Lamp arms clamp onto the top of each grip of an underwater housing. The clamps are made for 25 mm balls and must be able to swing well over to any side. Design the mount, ball included. There are two on each housing, 600 a year.

The grip's top is flat, about 41 x 26 mm. It has two M5 threads, 13.5 mm either side of the ball's axis along the longer direction. A 2 mm steel strip, 20 mm wide, lies between grip and mount. The screws are M5 x 14 cap screws with 1 mm washers and need at least 6 mm of thread in the grip. A 19 x 3.5 silicone O-ring is to sit round the ball's middle and stand slightly proud, so that the clamp bites on it.

Someone will haul the housing aboard by a lamp: take 200 N sideways at the ball's centre. It lives in salt water.

A clamp that swings far over wants a thin stem, while 200 N at the ball wants a thick one. An 8.5 mm stem settles it. The ball's centre is 34 mm above the underside, and the bending is worst just above the root fillet, 27.5 mm below that centre: 200 × 27.5 / 60.3 = 91 MPa. 6061-T6 yields at about 240 MPa. Fillets of 2 mm at the root and 1.2 mm under the ball soften the corners.

Ball, stem and base are one piece, turned from bar, with the base then milled to 39 x 20 mm and hard anodised. The base is 4.5 mm thick. With washer and strip, that leaves 6.5 mm of each screw in the grip. The screws slip in sideways under the ball.

The ball's groove has a 19.4 mm floor, so the O-ring is slightly stretched and stands 0.7 mm proud. The top of the ball is cut flat, 1.5 mm down.

The model, in FreeCAD:

```python
"""Ball mount."""

import math

import FreeCAD as App
import Part
from FreeCAD import Vector

BALL_D = 25
BALL_Z = 34
BALL_SCREW = 13.5
BASE_L = 39
BASE_W = 20
BASE_T = 4.5
STEM_D = 8.5
STEM_ROOT = 2

BALL_R = BALL_D / 2
ARC_MID = BALL_R * math.sqrt(0.5)


def ball_x(h):
    """Radius of the ball at height h from its centre."""
    return math.sqrt(BALL_R**2 - h**2)


def nearest_edge(shape, point):
    """Edge of shape whose centre is nearest to point."""
    return min(shape.Edges, key=lambda e: e.CenterOfMass.distanceToPoint(point))


# stem and ball, with a groove round the middle and a flat top
lower_arc = Part.Arc(
    Vector(STEM_D / 2, 0, BALL_Z - ball_x(STEM_D / 2)),
    Vector(ARC_MID, 0, BALL_Z - ARC_MID),
    Vector(ball_x(1.8), 0, BALL_Z - 1.8),
).toShape()
groove = Part.makePolygon([
    Vector(ball_x(1.8), 0, BALL_Z - 1.8),
    Vector(9.7, 0, BALL_Z - 1.8),
    Vector(9.7, 0, BALL_Z + 1.8),
    Vector(ball_x(1.8), 0, BALL_Z + 1.8),
])
upper_arc = Part.Arc(
    Vector(ball_x(1.8), 0, BALL_Z + 1.8),
    Vector(ARC_MID, 0, BALL_Z + ARC_MID),
    Vector(ball_x(11), 0, BALL_Z + 11),
).toShape()
shank = Part.makePolygon([
    Vector(ball_x(11), 0, BALL_Z + 11),
    Vector(0, 0, BALL_Z + 11),
    Vector(0, 0, 0),
    Vector(STEM_D / 2, 0, 0),
    Vector(STEM_D / 2, 0, BALL_Z - ball_x(STEM_D / 2)),
])
profile = Part.Wire([lower_arc] + groove.Edges + [upper_arc] + shank.Edges)
stem = Part.Face(profile).revolve(Vector(0, 0, 0), Vector(0, 0, 1), 360)
stem = stem.makeFillet(1.2, [nearest_edge(stem, Vector(0, 0, BALL_Z - BALL_R))])

base = Part.makeBox(BASE_L, BASE_W, BASE_T, Vector(-BASE_L / 2, -BASE_W / 2, 0))
corners = [e for e in base.Edges if e.BoundBox.ZLength > BASE_T / 2]
base = base.makeFillet(4, corners)
for x in (-BALL_SCREW, BALL_SCREW):
    base = base.cut(Part.makeCylinder(5.5 / 2, BASE_T, Vector(x, 0, 0)))

mount = base.fuse(stem).removeSplitter()
mount = mount.makeFillet(STEM_ROOT, [nearest_edge(mount, Vector(0, 0, BASE_T))])

result = mount
Part.show(result)
```
